One pin should serve ten places in a small rover: six wheels and four gears, all turning freely on it. It stands fixed in a nylon boss, 2.8 to 3.0 across at its end. Measured from the end of the boss outward:

- Wheels: bore 1.65, 6.65 long, then a recess 3.1 across and 0.65 deep which the pin must not stand out of.
- Two gears: bore 1.65, 6.2 long.
- Two gears: bore 1.65, 2.7 long.

Each needs 0.15 of play at both ends, without measuring during assembly. The shortest boss, at the 6.2 gears, has room for 4.75 of pin; the wheels' and the 2.7 gears' bosses are deeper.

Short of a fall, the worst load comes from a stalled wheel, which bends the pin with about 10 N mm at the end of its boss. The rover also falls on its wheels. Dry rooms, some damp air. 2,000,000 a year.

Two million small headed pins a year are a job for cold heading, in C10C steel, tumbled and nickel plated against damp.

The shank is 1.5, for 0.15 of clearance in the bores. Bending at the boss is 10 / 0.33 = 30 MPa, so the reserve is there for falls. The head is 2.8 across and 0.3 high. A head of 0.5 would end flush in the wheel's recess with 0.15 of play under it. But a wheel pushed in against its boss has all 0.3 of the play under the head, which would then stand out by 0.3 + 0.5 - 0.65 = 0.15. At 0.3 high it stays 0.65 - 0.3 - 0.3 = 0.05 inside, which is left for scatter. The punch that presses the pin home must be narrower than the recess, to follow the head in.

The pin sets the play itself. Its last 2.5 steps down to a knurled 1.1 point, which presses into the nylon until the shoulder lands on a step in the boss. The shoulder is 8.5 below the head in every place; only the depth of the step differs.

The length of 11 comes from the shortest boss: 6.2 of gear and 0.3 of play leave 4.5 in the nylon, where 4.75 is available.

The part in build123d (millimetres):

```python
"""Axle pin."""

from build123d import *

AXLE_PIN = (1.5, 11, 2.8, 0.3, 2.5, 1.1)  # the head stays inside the wheel's recess, wherever the wheel stands in its play


def pin_profile(size):
    """Half of a headed pin as (r, z), from its point to its head, whose underside is at z = 0."""
    d, length, head, height, point_l, point = size
    edge = d / 10
    return [(0, -length), (point / 2 - edge, -length), (point / 2, 2 * edge - length), (point / 2, point_l - length), (d / 2, point_l - length),
            (d / 2, 0), (head / 2, 0), (head / 2, height - edge), (head / 2 - edge, height), (0, height)]


size = AXLE_PIN

with BuildPart() as pin:
    with BuildSketch(Plane.XZ):
        Polygon(*pin_profile(size), align=None)
    revolve(axis=Axis.Z)

result = pin.part
```
